- Job: the outer bearing of a bar that slides a track in and out of a slope machine. It also closes the guide tube and holds the wiper.
- Datum: the guide tube's end face, on the bar's axis.
- Tube: 70 mm outside, bored 60 mm H7 from the end face inward for 119 mm.
- Bar: hard-chromed, 54.7 mm across.
- Wiper: a bought ring, 55 × 63 × 8 mm, which must face outward.
- With the track drawn in, the bar's socket stops 12 mm outside the end face.
- Load: up to 30 kN across the bar, standing. The bar slides 195 mm at 40 mm/s under a similar load.
- Grease arrives in the tube behind the bush. Outside are mud, grit and rain.
- 240 a year.

Grit outside and a high load inside have to be dealt with in 12 mm beyond the tube, so one turned piece does both jobs.

- **Material:** phosphor bronze runs on chrome with grease. A bearing length of 30 mm gives 30,000 / (55 × 30) = 18 MPa, acceptable for a load that mostly stands.
- **Fit:** the body is 60.09 mm across and is pressed into the 60 mm bore. Its bore is 55 mm, for 0.3 mm of play on the bar before pressing closes it a little.
- **Flange:** 70 mm across, flush with the tube, and 10 mm thick. It stops the bush at the right depth and leaves 2 mm to the socket.
- **Wiper pocket:** 63 mm across and 8 mm deep, open outward, so the wiper ends flush and can be changed with the bush in place. The rim round it is 3.5 mm thick.
- **Edges:** a 0.8 mm chamfer leads the body into the tube.

The model, in CadQuery:

```python
"""Wiper bush."""

import cadquery as cq

TIGHT = {30: 0.06, 48: 0.08, 59.5: 0.09, 60: 0.09, 220: 0.09}  # bushes are so much larger than their seats (H7)
GUIDE_D = 70
BAR_D = 55
GUIDE_SEATS, GUIDE_BUSH_L, WIPER_FLANGE, WIPER_D, WIPER_W = (59.5, 60), 30, 10, 63, 8


def make_wiper_bush():  # its flange ends the guide tube and holds the wiper
    r, floor = (GUIDE_SEATS[1] + TIGHT[GUIDE_SEATS[1]]) / 2, WIPER_FLANGE - WIPER_W
    bottom = floor - GUIDE_BUSH_L
    return (
        cq.Workplane("XZ")
        .polyline([
            (BAR_D / 2, bottom + 0.5),
            (BAR_D / 2 + 0.5, bottom),
            (r - 0.8, bottom),
            (r, bottom + 0.8),
            (r, 0),
            (GUIDE_D / 2, 0),
            (GUIDE_D / 2, WIPER_FLANGE - 0.8),
            (GUIDE_D / 2 - 0.8, WIPER_FLANGE),
            (WIPER_D / 2 + 0.5, WIPER_FLANGE),
            (WIPER_D / 2, WIPER_FLANGE - 0.5),
            (WIPER_D / 2, floor),
            (BAR_D / 2 + 0.8, floor),
            (BAR_D / 2, floor - 0.8),
        ])
        .close()
        .revolve(360, (0, 0, 0), (0, 1, 0))
    )


result = make_wiper_bush()
```
